- Job: the ring that rolls round inside a helium pump's cylinder and squeezes the gas ahead of it.
- Cylinder: 60 mm bore, 34 mm high, closed by a flat iron plate at each end.
- Drive: an eccentric of 35.98 mm diameter and 33.5 mm height, its centre 5 mm from the cylinder's axis, at 2880 rpm. The ring turns freely on it.
- A hardened vane, 5 mm thick with a 4 mm tip radius, presses on the outside: its spring with 10 to 23 N, and the discharge gas behind it with up to about 306 N more (18 bar on 5 × 34 mm).
- Worst gas load: 18 bar across the ring, about 3.1 kN.
- Oil films are the only seal: at most 0.02 mm at the bore and at each end, and at most 0.03 mm of play on the eccentric's diameter.
- Helium and oil, around 100 °C, running day and night. 300 a year.

The seal gaps decide this ring. Between the 60 mm bore and a 5 mm throw there is room for 50 mm; a gap of 0.015 mm at the bore makes the outside 49.97. The height is 33.97, which leaves 0.015 at each end. The bore is 36.00, for 0.02 of play on the eccentric.

That leaves a wall of 7 mm. With 33 mm of bearing length the gas load presses at only 2.6 MPa (3,060 / (36 × 33)), which a plain oil-fed bearing can carry, so no needle rollers are needed.

The vane rubs the outside all the time, so I use 100Cr6, turned from hollow bar, hardened, then ground on the outside, bore and both ends. Chamfers of 0.5 mm lead the bore onto the eccentric. The outer edges stay sharp, because a chamfer there would open a leak past the corner of the cylinder.

The part in CadQuery (millimetres):

```python
"""Rolling piston."""

import cadquery as cq

LEAD_IN = 0.5  # chamfer at both ends of the ring's bore
BORE_D = 60
CYLINDER_H = 34
THROW = 5
ECCENTRIC_D = 36
END_PLAY = 0.015
PISTON_GAP = 0.015  # to the cylinder's bore; it is set at assembly, and oil keeps it flooded
PISTON_D = BORE_D - 2 * THROW - 2 * PISTON_GAP
PISTON_H = CYLINDER_H - 2 * END_PLAY


result = (
    cq.Workplane("XY")
    .circle(PISTON_D / 2)
    .circle(ECCENTRIC_D / 2)
    .extrude(PISTON_H)
    .edges(cq.selectors.RadiusNthSelector(0))
    .chamfer(LEAD_IN)
)
```
